- Closes the back of a robotic hand's palm; comes off for every repair.
- Datum: centre of the wrist face; x to the thumb, y to the back, z to the fingertips (mm).
- Meets the palm shell at y 8 on the −x side and y 2 on the +x side. Shell half width: 19.8 at z 7.6, 33.7 at z 33, 36.5 at z 85. Its edge has an inner rebate 1.5 deep, behind an outer skin of 0.85, from z 10.5 to 80.5 on the −x side and from z 60.5 to 80.5 on the +x side. On the +x side the thumb's opening leaves no shell edge from about z 14 to 54.
- M2 threads in metal, facing back: (±8, 9.7, 15.4), (−8.2, 15.3, 82.9), (8.2, 15.3, 83.4).
- Must clear: a circuit board to x ±25, z 33 to 73, with connectors to y 17.7; finger feet whose rounded corners reach x 30.8, y 15.3 at z 85; round finger housings that rise through the top, back to y 12.6.
- Outside limit: y 25.
- Handling loads only, indoors. 300 a year.

At 300 a year a mould for a shell this size doesn't pay, so the cover is printed in PA12 and painted.

- **Wall.** It is 2 mm thick and continues the palm shell's outline, about 21 mm deep behind. At the outermost finger foot a 2 mm wall would come within about 0.1 mm of the metal, so the inside is relieved to 1.2 mm over the feet and the board.
- **Seam.** A lip 0.85 mm thick reaches 1.2 mm into the shell's rebate. It lines up the two edges with 0.3 mm of play.
- **Top.** The opening ends at y 13, which leaves 0.4 mm behind the finger housings. The top is 1.3 mm thick. A relief for the feet that ran up to z 86 everywhere would cut into it: at the opening's −x corner, where the top falls to about z 85, it would break right through, back to about y 14.8, and leave feather edges. So the relief stops 1.3 mm below the top's outer face; the feet still clear the top by more than 1 mm.
- **Screws.** Four posts, 6.2 mm across, stand on the metal seats. The heads sink into them over 2.3 mm of plastic, so an M2 × 5 screw has 2.7 mm of thread in metal. The cover can come off often without wearing plastic threads.

The part in build123d (millimetres):

```python
"""Back cover."""

from bisect import bisect
from collections import namedtuple
from functools import cache
from itertools import accumulate
from math import copysign, cos, dist, hypot, pi, radians, sin, tan
from build123d import *

PITCHES = {1.6: 0.35, 2: 0.4, 2.5: 0.45, 3: 0.5, 4: 0.35, 8: 1}
CLEARANCE = {1.6: 1.8, 2: 2.2, 3: 3.2, 8: 8.2}
HEAD_ROOM = {1.6: 3.3, 2: 4.1}
CENTRES = 10
CAP_L = 15.6
Finger = namedtuple("Finger", "x z splay length tip")
FINGER_PITCH, KNUCKLE_Y = 17, -2.5
PROXIMAL_L, LONG_PROXIMAL_L = 25.5, 30.5
FOOT_BACK = CENTRES + CAP_L / 2
COVER_SCREW_Z = -15.1
Tip = namedtuple("Tip", "back seat face width front chamfer round keys key_d")
FINGER_TIP = Tip(back=[(3.8, 8), (3.2, 14), (1.2, 21), (-1.9, 29), (-5.9, 38)],
                 seat=[(-7.7, 13.3), (-5.5, 16.3), (-4.6, 21), (-5.1, 28), (-6.5, 35), (-7.6, 39)],
                 face=[(-8.3, 13.5), (-9.4, 19), (-10.7, 27), (-11, 32.5), (-10.2, 36.8), (-8.6, 39)],
                 width=[(6, 24), (5.6, 31), (4.6, 35.5), (3, 38), (0, 39)],
                 front=-7.7, chamfer=1.2, round=2, keys=[19.5, 24.5], key_d=3)
shorter = lambda curve: [(y, z - 5 * max(z - 13.5, 0) / 25.5) for y, z in curve]
SHORT_TIP = FINGER_TIP._replace(back=shorter(FINGER_TIP.back), seat=shorter(FINGER_TIP.seat), face=shorter(FINGER_TIP.face),
                                width=[(x, z - 5) for x, z in FINGER_TIP.width], keys=[18.5, 22.5])
FINGERS = {"little": Finger(-1.5 * FINGER_PITCH, 96, -3, PROXIMAL_L, SHORT_TIP),
           "ring": Finger(-0.5 * FINGER_PITCH, 98, -1, PROXIMAL_L, FINGER_TIP),
           "middle": Finger(0.5 * FINGER_PITCH, 98.5, 1, LONG_PROXIMAL_L, FINGER_TIP),
           "index": Finger(1.5 * FINGER_PITCH, 97.5, 3, PROXIMAL_L, FINGER_TIP)}
PALM = [(7.6, 19.8, 19.8, 2), (9.2, 20.7, 19.9, 2), (12, 24.5, 20.1, 2.1), (16, 28.6, 20.3, 2.3), (20, 31.1, 20.4, 2.5), (25, 32.9, 20.5, 2.85),
        (33, 33.7, 20.5, 3.25), (45, 34.7, 20.5, 3.5), (58, 35.7, 20.5, 3.6), (72, 36.3, 20.4, 3.6), (85, 36.5, 20.2, 3.6), (97, 36.5, 20, 3.6)]
BACK_SWELL = [(0, 0), (0, 0), (0.1, 0), (0.2, 0), (0.3, 0), (0.4, 0), (0.4, 0.05), (0.4, 0.15), (0.4, 0.3), (0.5, 0.4), (0.6, 0.4), (0.6, 0.4)]
SHELL_T, LAP, LAP_PLAY, SEAM_Y = 2, 1.2, 0.3, (8, 2)            # the seam on the little finger's and the thumb's side
RIM_CROWN, RIM_R, RIM_SLOPE, RIM_CHAMFER, ROOF_T = (1.5, 90.4), 85, 9.6, 1.1, 1.3
KNUCKLE_OPENING = (32.2, -14, 13)
NOTCH = [(40, 61), (31, 46.8, 6), (5.9, 46.8, 4.5), (5.9, 30.5, 18), (14, 19, 22), (29, 12.4), (40, 12.4)]
PAD_SUNK = 0.8
BOSS_D = 6.2
WRIST_COVER_SCREWS, COVER_SCREW_SEAT = [(-8, 15.4), (8, 15.4)], 2.3
COVER_THIN_T, COVER_THIN = 1.2, (33, 10, 28, 86)        # over the board and the knuckles' feet: half width, from y, from and to z
UPSTAND_BACK = 9.7


def front(y=0):
    """The plane seen from the palm: sketches are (x, z) and grow toward -y."""
    return Plane.XZ.offset(-y)


def level(z=0):
    return Plane.XY.offset(z)


def rounded_wire(corners):
    """A closed line through corners (u, v), or (u, v, radius) where one is round."""
    points, turns, edges = [Vector(*c[:2]) for c in corners], [], []
    for k, (point, corner) in enumerate(zip(points, corners)):
        before, after = (points[k - 1] - point).normalized(), (points[(k + 1) % len(points)] - point).normalized()
        half, radius = radians(before.get_angle(after)) / 2, corner[2] if len(corner) > 2 else 0
        reach = radius / tan(half)
        turns.append((point + before * reach, point + (before + after).normalized() * (radius / sin(half) - radius), point + after * reach) if radius else (point,))
    for turn, following in zip(turns, turns[1:] + turns[:1]):
        if len(turn) > 1:
            edges.append(Edge.make_three_point_arc(*turn))
        if (following[0] - turn[-1]).length > 1e-6:
            edges.append(Edge.make_line(turn[-1], following[0]))
    return Wire(edges)


def Outline(*corners, mode=Mode.ADD):
    """Adds to the sketch a polygon whose corners may be round."""
    face = Face(rounded_wire(corners))
    add(face if face.normal_at().Z > 0 else -face, mode=mode)


def Span(u0, u1, v0, v1, r=0, mode=Mode.ADD):
    """Adds a rectangle by its limits, with corners of radius r."""
    Outline((u0, v0, r), (u1, v0, r), (u1, v1, r), (u0, v1, r), mode=mode)


class Bore(namedtuple("Bore", "kind d at way depth through lead", defaults=(False, 0))):
    """A hole from the point at along way. kind: drill, ream, tap, seat (flat floor), fit (flat floor, H7) or sink. lead: its mouth's chamfer."""

    @property
    def pilot(self):
        return {"tap": self.d - PITCHES.get(self.d, 0), "ream": self.d - 0.2, "fit": self.d - 0.2}.get(self.kind, self.d)

    @property
    def drilled(self):
        """How deep the drill's full diameter goes."""
        return self.depth + (0 if self.through else {"tap": 2 * PITCHES.get(self.d, 0), "ream": 0.6}.get(self.kind, 0))

    def solid(self):
        r, core = self.d / 2, self.pilot / 2
        wall = [(r + self.lead, 0), (r, self.lead)] if self.lead else [(r, 0)]
        if self.kind == "sink":
            wall += [(0, r)]
        elif self.through or self.kind in ("seat", "fit"):
            wall += [(r, self.depth), (0, self.depth)]
        else:
            wall += [(r, self.depth), *([(core, self.depth), (core, self.drilled)] if core < r else []), (0, self.drilled + 0.36 * core)]
        section = Face(Wire.make_polygon([(u, 0, v) for u, v in [(0, 0), *wall]]))
        return Solid.revolve(section, 360, Axis.Z).moved(Plane(self.at, z_dir=self.way).location)


def bore_out(bores):
    for bore in bores:
        add(bore.solid(), mode=Mode.SUBTRACT)


RIGHT = (1, 0, 0)
BACK = (0, 1, 0)
FORTH = (0, -1, 0)


def superellipse(a, b, n, turns):
    return [(a * copysign(abs(cos(t)) ** (2 / n), cos(t)), b * copysign(abs(sin(t)) ** (2 / n), sin(t))) for t in turns]


def evenly(points, count):
    """So many points at even steps along a fine line, without its last."""
    run = [0, *accumulate(dist(a, b) for a, b in zip(points, points[1:]))]
    spots = [(min(bisect(run, s), len(run) - 1), s) for s in (run[-1] * k / count for k in range(count))]
    return [tuple(a + (b - a) * (s - run[i - 1]) / (run[i] - run[i - 1]) for a, b in zip(points[i - 1], points[i])) for i, s in spots]


def knuckle_place(finger):
    return Location((finger.x, KNUCKLE_Y, finger.z), (0, finger.splay, 0))


def on_knuckle(finger, *point):
    return tuple((knuckle_place(finger) * Pos(*point)).position)


def smooth(rows, steps=40):
    """Fine rows on a curve through the given ones, which never overshoots them."""
    spans = [b[0] - a[0] for a, b in zip(rows, rows[1:])]
    rates = [[(v - u) / h for u, v in zip(a, b)] for a, b, h in zip(rows, rows[1:], spans)]
    slopes = [rates[0], *([2 * p * q / (p + q) if p * q > 0 else 0 for p, q in zip(a, b)] for a, b in zip(rates, rates[1:])), rates[-1]]
    return [tuple((1 + 2 * t) * (1 - t) ** 2 * a + t * (1 - t) ** 2 * h * p + t * t * (3 - 2 * t) * b + t * t * (t - 1) * h * q
                  for a, b, p, q in zip(rows[k], rows[k + 1], slopes[k], slopes[k + 1]))
            for k, h in enumerate(spans) for t in (i / steps for i in range(steps))] + [rows[-1]]


@cache
def palm_skin(inset=0):
    """The palm as one solid, or what lies so far inside it."""
    fine, sections = smooth([(*row, *swell) for row, swell in zip(PALM, BACK_SWELL)]), []
    rows = [*evenly(fine, 30), fine[-1]]
    for k, (z, a, b, n, deeper, fuller) in enumerate(rows):
        below, above = rows[max(k - 1, 0)], rows[min(k + 1, len(rows) - 1)]
        flare = hypot(1, (above[1] - below[1]) / (above[0] - below[0]))
        ring = [superellipse(a - inset * flare, b - inset + deeper * (sin(t) > 0), n + fuller * (sin(t) > 0), [t])[0] for t in (pi / 2 + i * pi / 400 for i in range(801))]
        points = [Vector(x, y, z - 0.1 * inset * (k == 0)) for x, y in evenly(ring, 32)]
        sections.append(Wire([Edge.make_spline(points, periodic=True, parameters=list(range(33)))]))
    return Solid.make_loft(sections)


def above_rim(drop=0):
    """All above the arched rim, which rises toward the back."""
    with BuildPart() as above:
        with BuildSketch(Plane((RIM_CROWN[0], 0, RIM_CROWN[1] - drop), x_dir=RIGHT, z_dir=Vector(FORTH).rotate(Axis.X, RIM_SLOPE))):
            Span(-50, 50, -30, 30)
            with Locations((0, -RIM_R)):
                Circle(RIM_R, mode=Mode.SUBTRACT)
        extrude(amount=40, both=True)
    return above.part


def before_seam(shift=0):
    """All on the palm's side of the seam."""
    with BuildPart() as before:
        with BuildSketch():
            Outline((-50, -40), (50, -40), (50, SEAM_Y[1] + shift), (0, SEAM_Y[1] + shift), (0, SEAM_Y[0] + shift), (-50, SEAM_Y[0] + shift))
        extrude(amount=110)
    return before.part


@cache
def whole_shell():
    """Both shells as one hollow body, open for the wrist, the knuckles and the thumb."""
    half, near, far = KNUCKLE_OPENING
    with BuildPart() as shell:
        add(palm_skin())
        add(above_rim(), mode=Mode.SUBTRACT)
        chamfer(shell.faces().sort_by(Axis.Z)[-1].edges(), RIM_CHAMFER)
        add(palm_skin(SHELL_T) - above_rim(ROOF_T), mode=Mode.SUBTRACT)
        with BuildSketch(level(78)):
            Span(-half, half, near, far, 1.5)
        extrude(amount=20, mode=Mode.SUBTRACT)
        with BuildSketch(front(SEAM_Y[1] + 0.05)):
            Outline(*NOTCH)
        extrude(amount=30, mode=Mode.SUBTRACT)
    return shell.part


def screw_posts(seats, way):
    """Posts inside a shell, from each seat along way to its wall."""
    with BuildPart() as posts:
        for seat in seats:
            with BuildSketch(Plane(seat, z_dir=way)):
                Circle(BOSS_D / 2)
            extrude(amount=12)
        add(palm_skin(PAD_SUNK), mode=Mode.INTERSECT)
    return posts.part


def post_bores(seats, way, under_head):
    return [bore for seat in seats for bore in (Bore("drill", CLEARANCE[2] + 0.2, seat, way, under_head, True),
                                                Bore("seat", HEAD_ROOM[2] + 0.2, tuple(Vector(seat) + Vector(way) * under_head), way, 12))]


def lap_zone(y0, y1):
    """The band along the seam in which the shells overlap."""
    with BuildPart() as zone:
        for x0, x1, y, low in ((-50, -5, SEAM_Y[0], 12), (5, 50, SEAM_Y[1], 62)):
            with BuildSketch(level(low + y0)):
                Span(x0, x1, y + y0, y + y1)
            extrude(amount=79 - low - 2 * y0)
    return zone.part


COVER_SEATS = [*[on_knuckle(FINGERS[name], 0, FOOT_BACK, COVER_SCREW_Z) for name in ("ring", "middle")], *[(x, UPSTAND_BACK, z) for x, z in WRIST_COVER_SCREWS]]


@cache
def make_back_cover():
    # follows the palm's outline
    with BuildPart() as cover:
        add(whole_shell())
        add(before_seam(0.1) - (lap_zone(-LAP, 1) & palm_skin((SHELL_T + LAP_PLAY) / 2)), mode=Mode.SUBTRACT)
        half, near, low, high = COVER_THIN
        with BuildPart(mode=Mode.SUBTRACT):
            with BuildSketch(front(near)):
                Span(-half, half, low, high)
            extrude(amount=-15)
            add(palm_skin(COVER_THIN_T), mode=Mode.INTERSECT)
            add(above_rim(ROOF_T), mode=Mode.SUBTRACT)      # the top keeps its thickness
        add(screw_posts(COVER_SEATS, BACK))
        bore_out(post_bores(COVER_SEATS, BACK, COVER_SCREW_SEAT))
    return cover.part


result = make_back_cover()
```
